We need the end wall for the drive end of a 2 t rail cart, 60 a year. Seen from outside, measure from the top middle, at the deck's underside.

The wall closes two side beams, x 316 to 592 on each side and 277 deep. Track buffers, 100 wide x 50 high, hit it at x ±546, 261 down, with about 11 kN each. Behind each buffer the beam's 6 mm floor runs up to the wall as a strut, x 520 to 586 and 263 to 269 down, and is welded to it. A fixed cam passes below at x 250 to 266, its top 283 down.

A range sensor, 31 x 66, looks out on the centre line, 56 down.

Behind the wall is the brake's release lever. Its 30 mm knob ends 21 mm inside the inner face, at x 163, 142 down, and swings level to x 205. A gloved hand must reach it from outside and hold it over while the cart is pushed. Dusty works, some splash.

The wall has to stop the buffers, clear the cam and let a hand in. Laser-cut 6 mm S235, welded to deck and beams, does all three with one outline. The struts behind it take the buffers' push, at 11 000 / (66 x 6) = 28 N/mm2; the wall only spreads it, and must not be used without them.

At the corners it reaches 287 mm down, just past the buffers' lower edge at 286. Between the beams it is only 216 deep, so the cam passes 67 mm below it.

The hand hole is 110 x 60 mm with 15 mm corners. Its centre is at x 183, not at the resting lever: the knob sweeps from 163 to 205, and this leaves about 20 mm beside it at both ends of its swing. The lever stays wholly inside, so nothing on the track can knock the brake free.

The sensor looks through a 38 x 78 mm window, 3.5 mm wider than its body on each side. Small round reliefs clear the window's corners.

The model, in FreeCAD:

```python
"""Far plate."""

import math

import FreeCAD as App
import Part
from FreeCAD import Vector

RAIL_H = 94
DECK, PLATE, OVERHANG = 1200, 6, 8
DECK_Z = RAIL_H + 350
UNDER = DECK_Z - PLATE
OUTER = DECK / 2 - OVERHANG
SKIRT, WAIST, SKIRT_CHAMFER = 287, 216, 10
WAIST_X, BEAM_X = 268, 322
WEB_H = SKIRT - SKIRT_CHAMFER
TREAD_D = 250
AXLE_Z = RAIL_H + TREAD_D / 2
MOTOR_OFFSET, MOTOR_ANGLE = 145, 32
MOTOR_Z = AXLE_Z + MOTOR_OFFSET * math.sin(math.radians(MOTOR_ANGLE))
CASE_X = 126
CASE_WALL = 14
NECK = 18
MOTOR_X = CASE_X - NECK - CASE_WALL
MOTOR_L = 222
YOKE_AT = 35
RELEASE_X = MOTOR_X - MOTOR_L - YOKE_AT
HAND_HOLE = (110, 60)
HAND_HOLE_OFFSET = 20
WINDOW, WINDOW_DROP, WINDOW_RELIEF = (38, 78), 54, 5


def grid(pitch, centre=(0, 0)):
    """The four corners of a rectangle; a pitch of 0 leaves two."""
    return sorted({(centre[0] + i * pitch[0] / 2, centre[1] + j * pitch[1] / 2) for i in (-1, 1) for j in (-1, 1)})


def end_outline():
    """The wall's outline: deep at the side beams, raised between them, with the sensor's window."""
    side = [(WAIST_X, -WAIST), (BEAM_X, -SKIRT), (OUTER - SKIRT_CHAMFER, -SKIRT), (OUTER, -WEB_H), (OUTER, 0)]
    points = [Vector(x, y, 0) for x, y in side + [(-x, y) for x, y in side[::-1]]]
    outline = Part.Face(Part.makePolygon(points + points[:1]))
    window = Part.makePlane(*WINDOW, Vector(-WINDOW[0] / 2, -WINDOW_DROP - WINDOW[1] / 2, 0))
    outline = outline.cut(window)
    for x, y in grid((WINDOW[0] - 2, WINDOW[1] - 2), (0, -WINDOW_DROP)):
        relief = Part.makeCircle(WINDOW_RELIEF / 2, Vector(x, y, 0))
        outline = outline.cut(Part.Face(Part.Wire(relief)))
    return outline


plate = end_outline().extrude(Vector(0, 0, PLATE))

# a hand reaches the brake's release lever here
hand_hole = Part.makeBox(
    *HAND_HOLE,
    PLATE,
    Vector(HAND_HOLE_OFFSET - RELEASE_X - HAND_HOLE[0] / 2, MOTOR_Z - UNDER - HAND_HOLE[1] / 2, 0),
)
hand_hole = hand_hole.makeFillet(15, [e for e in hand_hole.Edges if e.BoundBox.ZLength > PLATE / 2])

result = plate.cut(hand_hole).removeSplitter()
Part.show(result)
```
